- Links the two stages of a servo gearhead: three planets drive it, and it drives the next sun.
- Planets turn on 8 h6 dowel pins, 14 mm long, parallel to the axis at a radius of 15 mm and 120° apart. The pins are held at one end only.
- Along the axis, the planets end at 101.2 mm and the output cage starts at 107.9 mm. A 0.5 mm thrust washer is needed on each side.
- The next sun is a plain hobbed bar: 15 teeth, module 0.7, 20°, shift +0.4, 12.46 mm over its tips.
- Around it is a fixed 55 mm bore.
- No bearing guides it; it must find its own centre so the planets share the load.
- Peak torque 23 N m, up to 400 rpm, greased. 1,500 a year.

Two washers and some play leave room for a disc 5.5 mm thick. It is turned from 42CrMo4, 43 mm across, which leaves 2.5 mm of steel outside the pin holes and 6 mm to the fixed bore, so it can float.

The sun is toothed along its whole length, so its own teeth serve as a spline. A broached hole of the same form takes them, with 0.04 mm of play for the bond. At 23 N m the flanks carry about 45 MPa.

The pins are the delicate point. Each takes 23 / (3 × 0.015) = 510 N at 4.6 mm from the disc, and only its fit holds it. The holes are therefore reamed to 7.97 H6, which makes every h6 pin 0.012 to 0.030 mm tight. They go right through, with a small lead-in on the side where the pins enter.

CAD program (CadQuery, mm):

```python
"""Input carrier. z = 0 is its face toward the planets, where the pins enter; it lies at 101.8 mm along the gearhead's axis."""

import math
import cadquery as cq

EDGE = 0.3  # broken edges
BOND = 0.04  # play of a bonded seat, on the diameter
TIGHT = 0.03  # interference of a heavy press fit

PRESSURE_ANGLE, SHIFT, PLANETS = 20, 0.4, 3
INPUT_MODULE, INPUT_SUN, INPUT_PLANET = 0.5, 12, 48
INPUT_ORBIT = INPUT_MODULE * (INPUT_SUN + INPUT_PLANET) / 2
OUTPUT_MODULE, OUTPUT_SUN, OUTPUT_BACKLASH = 0.7, 15, 0.02
OUTPUT_SUN_D = OUTPUT_MODULE * (OUTPUT_SUN + 2 + 2 * SHIFT)
INPUT_NEEDLES = (8, 12, 8)
CARRIER_T = 5.5
CARRIER_D = 43
SPLINE_BORE = 10.1
INPUT_PIN_HOLE = INPUT_NEEDLES[0] - TIGHT  # H6: the input pins stand free, and only this fit holds them


def rotated(point, angle):
    c, s = math.cos(math.radians(angle)), math.sin(math.radians(angle))
    return (point[0] * c - point[1] * s, point[0] * s + point[1] * c)


def involute_outline(module, teeth, shift, tip_d, root_d, thin):
    """A spur gear's outline with a tooth on +x; thin comes off each tooth at the pitch circle. The root lies outside the base circle."""
    alpha, pitch_r = math.radians(PRESSURE_ANGLE), module * teeth / 2
    base_r, involute = pitch_r * math.cos(alpha), lambda a: math.tan(a) - a
    at_base = (module * (math.pi / 2 + 2 * shift * math.tan(alpha)) - thin) / (2 * pitch_r) + involute(alpha)
    root_r, tip_r = root_d / 2, tip_d / 2
    radii = [root_r + (tip_r - root_r) * t for t in (0, 0.1, 0.35, 0.65, 1)]
    flank = [(r, math.degrees(at_base - involute(math.acos(base_r / r)))) for r in radii]
    foot, step = flank[0][1], 360 / teeth

    outline = cq.Workplane("XY").moveTo(*rotated((root_r, 0), -foot))
    for k in range(teeth):
        turn = k * step
        rising = [rotated((r, 0), turn - a) for r, a in flank]
        falling = [rotated((r, 0), turn + a) for r, a in reversed(flank)]
        outline = (
            outline.spline(rising[1:], includeCurrent=True)
            .threePointArc(rotated((tip_r, 0), turn), falling[0])
            .spline(falling[1:], includeCurrent=True)
            .threePointArc(rotated((root_r, 0), turn + step / 2), rotated((root_r, 0), turn + step - foot))
        )
    return outline.close()


def spline_outline():
    """The hole that takes the second sun's teeth as a spline."""
    return involute_outline(OUTPUT_MODULE, OUTPUT_SUN, SHIFT, OUTPUT_SUN_D + 2 * BOND, SPLINE_BORE, OUTPUT_BACKLASH - BOND)


# A disc with both edges bevelled
carrier = cq.Workplane("XY").circle(CARRIER_D / 2).extrude(CARRIER_T).edges("%CIRCLE").chamfer(EDGE)

# Reamed holes right through, with their lead-in at z = 0
carrier = (
    carrier.polarArray(INPUT_ORBIT, 0, 360, PLANETS)
    .circle(INPUT_PIN_HOLE / 2)
    .cutThruAll()
    .faces("<Z")
    .edges(cq.selectors.RadiusNthSelector(0))
    .chamfer(EDGE / 2)
)

result = carrier.cut(spline_outline().extrude(CARRIER_T))
```
